- The guard across the exhaust of a small fan. It keeps fingers from the rotor and continues the chassis's electrical shielding across the airway.
- Openings: 5.5 mm across at most. It must take a 30 N finger push; the blades are 11.8 mm behind it.
- Airflow: up to 0.9 m³/min through a round airway of about 36 mm, with as little blockage as possible.
- Seated on a 38.2 mm wide duct and clamped by a thin metal frame behind.
- From the centre, seen from the front: M3 screws at (±16, 16) and (-16, -16) mm; 1.6 mm locating pegs at (11.5, 17.4) and (-17.4, -11.5) mm.
- Air to 60 °C; 60,000 pieces a year.

A honeycomb gives the most open area for a given opening. I take cells 4 mm across flats, 4.6 mm across corners, at 4.6 mm pitch. The 55 cells open 55 x 13.86 = 762 mm², and within the pattern (4 / 4.6)² = 76% is open.

The webs are 0.6 mm wide. A press tool needs webs somewhat wider than the sheet is thick, so 0.5 mm strip is about the limit, and I use all of it for stiffness. Hard stainless spring strip (301) conducts to the frame behind and resists the push. I estimate 500 MPa and 0.5 mm of give at 30 N, to be tested; the blades are far beyond that.

The plate is 38 mm square, to suit the duct. It is pierced and blanked in a progressive die, with the 3.4 mm screw holes as pilots. Two 1.75 mm holes fit the pegs.

The part in CadQuery (millimetres):

```python
"""Grille."""

from math import cos, radians, sin
import cadquery as cq

TIE = 16
TIES = [(-TIE, TIE), (TIE, TIE), (-TIE, -TIE)]
FREE_CORNER = (TIE, -TIE)
PEGS = [(11.5, 17.4), (-17.4, -11.5)]
PEG_HOLE = 1.75
SHIELD_HOLE = 3.4
GRILLE, GRILLE_T, GRILLE_R = 38, 0.5, 2.5  # a plate of its own in front of the thin metal frame, thick enough for a finger's push
HEX_FLATS, HEX_PITCH, HEX_FIELD_R = 4, 4.6, 17


def hex_centres():
    row = HEX_PITCH * sin(radians(60))
    grid = [((i + j % 2 / 2) * HEX_PITCH, j * row) for j in range(-4, 5) for i in range(-4, 5)]
    return [(x, y) for x, y in grid if x * x + y * y < HEX_FIELD_R**2]


hexagon = (
    cq.Workplane("XY")
    .polygon(6, HEX_FLATS / cos(radians(30)))
    .extrude(GRILLE_T)
    .rotate((0, 0, 0), (0, 0, 1), 90)
    .val()
)

grille = (
    cq.Workplane("XY")
    .box(GRILLE, GRILLE, GRILLE_T, centered=(True, True, False))
    .edges("|Z")
    .fillet(GRILLE_R)
    .pushPoints(hex_centres())
    .eachpoint(lambda loc: hexagon.moved(loc), combine="cut")
    .pushPoints([*TIES, FREE_CORNER])
    .circle(SHIELD_HOLE / 2)
    .cutBlind(GRILLE_T)
    .pushPoints(PEGS)
    .circle(PEG_HOLE / 2)
    .cutBlind(GRILLE_T)
)

result = grille
```
